This plate closes a mobile robot's base and carries its leg. Datum: centre of the top face; x left, y rearward, mm.
- Eight posts below, M10: (±112,-62), (±112,122), (±97,±335).
- Two feet on top, 116x216, centred (±95,170). From each centre: M8 screws at x ±44, y -92, -61, 92; 8 mm dowels at y ±80; 20 mm cable way 30 inboard.
- Loose deck on top, lying flat; 8 mm magnets at (±170,-280), (±180,150), (±180,195), (0,350).
- Below: spring pegs M5 (±179,-78); button well M6 (±25,-78); rim stays M5 (±45,±350), (±136,±330); electrics M4 (140,199.5), (140,310.5), (-165,169.5), (-165,300.5).
- Skirt screws M3 at (±200,0), 9 down.
- Hand access: x ±80, y -318 to -90; x ±70, y -50 to 40; driver access (±30,322.5).
- Skirt opening: 404x740, ends bowed R470, corners R70.
- Load: 900 N m forward, shared by the feet.
- 30 a year.

The feet decide the thickness. Each brings 450 N m. Between the posts at y 122 and 335 that is 450/0.213 = 2.1 kN. The heel lifts, so its screws at y 262 pull the plate up, 73 mm ahead of the rear post: 154 N m in the plate. On a strip as wide as the foot, less the two 8 mm threads, 100 x 12 mm, this gives 64 MPa, which S235 bears easily.

Steel also takes the M8 threads directly, 12 mm or 1.5 diameters deep, so the feet need no nuts under the plate. Its weight is welcome low in a base that must not tip.

The outline is laser-cut, 2 mm inside the skirt's opening all round. Two windows with rounded corners give the hand access, and two 14 mm holes let a driver through to the battery's screws. Screws that enter from above into posts, pegs and well are countersunk, because the deck lies flat on the plate. The magnet holes go right through. The two M3 threads in the long edges need a drilling setup of their own.

CAD program (build123d, mm):

```python
"""Top plate. z = 0 is the floor under the robot; the top face, the brief's datum, lies at z = 165."""

import math
from functools import cache
from build123d import *

ANKLE_Y = 170
DOWEL_FIT = 0.02
PITCH = {2: 0.4, 2.5: 0.45, 3: 0.5, 4: 0.7, 5: 0.8, 6: 1, 8: 1.25, 10: 1.5}
CLEAR = {2: 2.4, 2.5: 2.9, 3: 3.4, 4: 4.5, 5: 5.5, 6: 6.6, 8: 9, 10: 11}
COVER_SCREW, COUNTERSINK = 3, 1.12  # a countersink's radius, over the screw's diameter
MAGNET = (8, 3)
BASE_BOW = 480
RIM_Z = 165
RIM_LAP = 10
DECK_X, DECK_Y, DECK_CORNER, DECK = 212, 380, 80, 3
DECK_Z = RIM_Z + DECK
BROW_SCREW_Z = 156
WELL_SCREWS = [(-25, -78), (25, -78)]
DECK_MAGNETS = {True: [(-170, -280), (170, -280), (-180, 150), (180, 150)], False: [(-180, 195), (180, 195), (0, 350)]}  # front and rear
FOOT_X = 95
FOOT_BOLTS = [(x, y) for x in (-44, 44) for y in (-92, -61, 92)]
FOOT_CABLE = (-30, 0)
FOOT_CABLE_D = 20
FOOT_DOWEL = (8, 20)
FOOT_DOWELS = [(0, -80), (0, 80)]
CHASSIS_Z = 24
CHASSIS = 12
FLOOR_Z = CHASSIS_Z + CHASSIS
TOP_PLATE, TOP_WINDOWS = 12, [(-80, 80, -318, -90, 10), (-70, 70, -50, 40, 20)]  # over the tray's plugs and the battery's
RIM_STAY_BOLTS = [(45, 350), (136, 330)]
RIM_STAY_BOLT = 5
CEILING_Z = RIM_Z - TOP_PLATE
POSTS = [(s * x, y) for s in (1, -1) for x, y in ((112, -62), (112, 122), (97, 335), (97, -335))]
POST_BOLT = 10
SWING_X = (166, 192)
SWING_TAIL = -78
PEG_SCREW = 5
TRAY = 5
TRAY_Z = FLOOR_Z + TRAY
UNITS = {"Battery": (154, 400, 95, 11000), "Power unit": (136, 74, 48, 1100), "Base computer": (136, 96, 45, 900), "Wheel driver": (56, 90, 30, 260),
         "Safety controller": (70, 100, 34, 320), "Braking resistor": (40, 120, 22, 280), "Charging contact": (110, 14, 48, 180),
         "Chest computer": (120, 110, 36, 950), "Inertial sensor": (28, 28, 12, 25)}
EAR = 11
UNIT_SCREW = 4
UNDER = Rot(180, 0, 0)
ADD, CUT, COMMON = Mode.ADD, Mode.SUBTRACT, Mode.INTERSECT
FAR = 900


def facing(origin, z, x=None):
    """A frame at origin whose z looks along the given way."""
    return Location(Plane(origin, x_dir=x or ((0, 1, 0) if z[0] else (1, 0, 0)), z_dir=z))


def belt(discs, inset=0):
    """The face inside a belt that runs anticlockwise round discs (u, v, radius)."""
    discs = [(Vector(u, v), r - inset) for u, v, r in discs]
    runs = [math.atan2((b - a).Y, (b - a).X) + math.asin((p - q) / (b - a).length) for (a, p), (b, q) in zip(discs, discs[1:] + discs[:1])]
    edges = []
    for k, (centre, r) in enumerate(discs):
        def rim(angle, centre=centre, r=r):
            return centre + Vector(math.sin(angle), -math.cos(angle)) * r
        turn = (runs[k] - runs[k - 1]) % math.tau - (math.tau if r < 0 else 0)
        if r:
            edges.append(Edge.make_three_point_arc(rim(runs[k - 1]), rim(runs[k - 1] + turn / 2), rim(runs[k])))
        edges.append(Edge.make_line(rim(runs[k]), rim(runs[k], *discs[(k + 1) % len(discs)])))
    return Face(Wire(edges))


def outline(points, inset=0):
    """The face inside a polygon of corners (u, v) or (u, v, radius)."""
    if sum(a[0] * b[1] - a[1] * b[0] for a, b in zip(points, points[1:] + points[:1])) < 0:
        points = points[::-1]
    discs = []
    for before, here, after in zip(points[-1:] + points, points, points[1:] + points[:1]):
        a, b = (Vector(*here[:2]) - Vector(*before[:2])).normalized(), (Vector(*after[:2]) - Vector(*here[:2])).normalized()
        way = math.copysign(1, a.cross(b).Z)
        r = way * max(here[2] - way * inset, 0.5) if len(here) > 2 else 0
        centre = Vector(*here[:2]) + Vector(-a.Y - b.Y, a.X + b.X) * ((r + inset) / (1 + a.dot(b)))
        discs.append((centre.X, centre.Y, r))
    return belt(discs)


def rectangle(u0, u1, v0, v1, r=0, inset=0):
    return outline([(u, v, r) if r else (u, v) for u, v in ((u0, v0), (u1, v0), (u1, v1), (u0, v1))], inset)


def spin(section, places=(Location(),), mode=ADD):
    """Revolves a section of corners (radius, z) about the z axis of each place."""
    solid = Solid.revolve(Plane.XZ * outline(section), 360, Axis.Z)
    return add([place * solid for place in places], mode=mode)


def drill(places, d, depth, sink=0, sunk=0):
    """Holes down from each place, with a counterbore of diameter sink, sunk deep."""
    mouth = [(d / 2, -sunk), (sink / 2, -sunk), (sink / 2, 0)] if sink else [(d / 2, 0)]
    spin([(0, 0), (0, -depth), (d / 2, -depth), *mouth], places, CUT)


def tapped(places, m, depth=None):
    """Blind threads, two and a half diameters deep unless told, and a pitch more for the tap's lead, with the tap drill's run-out."""
    depth, core = (depth or 2.5 * m) + PITCH[m], (m - PITCH[m]) / 2
    floor = depth + 2 * PITCH[m]
    spin([(0, 0), (0, -floor - 0.6 * core), (core, -floor), (core, -depth), (m / 2, -depth), (m / 2, 0)], places, CUT)


def on(frame, points, z=0):
    return [frame * Pos(u, v, z) for u, v in points]


def base_plan(half_x, half_y, corner, inset=0):
    with BuildSketch() as plan:
        Rectangle(2 * (half_x - inset), 2 * FAR)
        for side in (1, -1):
            with Locations((0, side * (BASE_BOW - half_y))):
                Circle(BASE_BOW - inset, mode=COMMON)
        fillet(plan.vertices(), corner - inset)
    return plan.sketch


def countersunk(places, m, depth):
    spin([(0, 0), (0, -depth), (CLEAR[m] / 2, -depth), (CLEAR[m] / 2, CLEAR[m] / 2 - COUNTERSINK * m), (COUNTERSINK * m, 0)], places, CUT)


CORNERS = [(sx, sy) for sx in (1, -1) for sy in (-1, 1)]
BATTERY_PLACE = Pos(0, 117, FLOOR_Z)
UNIT_PLACES = [("Power unit", Pos(0, -152, TRAY_Z)), ("Base computer", Pos(0, -250, TRAY_Z)),
               ("Charging contact", Pos(0, -382, TRAY_Z)), ("Wheel driver", Pos(126, 48, FLOOR_Z)), ("Wheel driver", Pos(-126, 48, FLOOR_Z)),
               ("Safety controller", Pos(140, 255, CEILING_Z) * UNDER), ("Braking resistor", Pos(-165, 235, CEILING_Z) * UNDER)]


def ears(name):
    """A boxed unit's screw holes, one at each end; the battery has two at the rear."""
    w, length = UNITS[name][:2]
    if name == "Battery":
        return [(x, (length + EAR) / 2) for x in (-30, 30)]
    return [(s * (w + EAR) / 2, 0) for s in (1, -1)] if w >= length else [(0, s * (length + EAR) / 2) for s in (1, -1)]


def units_on(z):
    return [(name, at) for name, at in UNIT_PLACES if at.position.Z == z]


def brow_screw():
    return [facing((DECK_X - RIM_LAP - 2, 0, BROW_SCREW_Z), (1, 0, 0))]


HALF_TURNS = (Pos(), Rot(0, 0, 180))


def foot_place(side):
    return Pos(side * FOOT_X, ANKLE_Y, DECK_Z)


def foot_holes(points):
    return [foot_place(s) * Pos(s * x, y, 0) for s in (1, -1) for x, y in points]


@cache
def make_top_plate():
    top = Pos(0, 0, RIM_Z)
    with BuildPart() as plate:
        with BuildSketch(Plane.XY.offset(CEILING_Z)):
            add(base_plan(DECK_X, DECK_Y, DECK_CORNER, RIM_LAP + 2))
            add([rectangle(*window) for window in TOP_WINDOWS], mode=CUT)
        extrude(amount=TOP_PLATE)
        countersunk(on(top, POSTS), POST_BOLT, TOP_PLATE)
        countersunk(on(top, [(s * sum(SWING_X) / 2, SWING_TAIL) for s in (1, -1)]), PEG_SCREW, TOP_PLATE)
        countersunk(on(top, WELL_SCREWS), 6, TOP_PLATE)
        drill(on(top, [(sx * x, sy * y) for sx, sy in CORNERS for x, y in RIM_STAY_BOLTS]), RIM_STAY_BOLT, TOP_PLATE)
        drill([Pos(0, 0, -DECK) * p for p in foot_holes(FOOT_BOLTS)], 8, TOP_PLATE)
        drill([Pos(0, 0, -DECK) * p for p in foot_holes(FOOT_DOWELS)], FOOT_DOWEL[0] - DOWEL_FIT, TOP_PLATE)
        drill(on(top, DECK_MAGNETS[True] + DECK_MAGNETS[False]), MAGNET[0] + 0.2, TOP_PLATE)
        drill(on(BATTERY_PLACE, ears("Battery"), RIM_Z - FLOOR_Z), 14, TOP_PLATE)  # for the driver, to the battery's screws
        drill([Pos(0, 0, -DECK) * p for p in foot_holes([FOOT_CABLE])], FOOT_CABLE_D, TOP_PLATE)
        drill([p * Pos(0, 0, -TOP_PLATE) * UNDER for name, at in units_on(CEILING_Z) for p in on(at, ears(name))], UNIT_SCREW, TOP_PLATE)
        tapped([turn * p for turn in HALF_TURNS for p in brow_screw()], COVER_SCREW)
    return plate.part


result = make_top_plate()
```
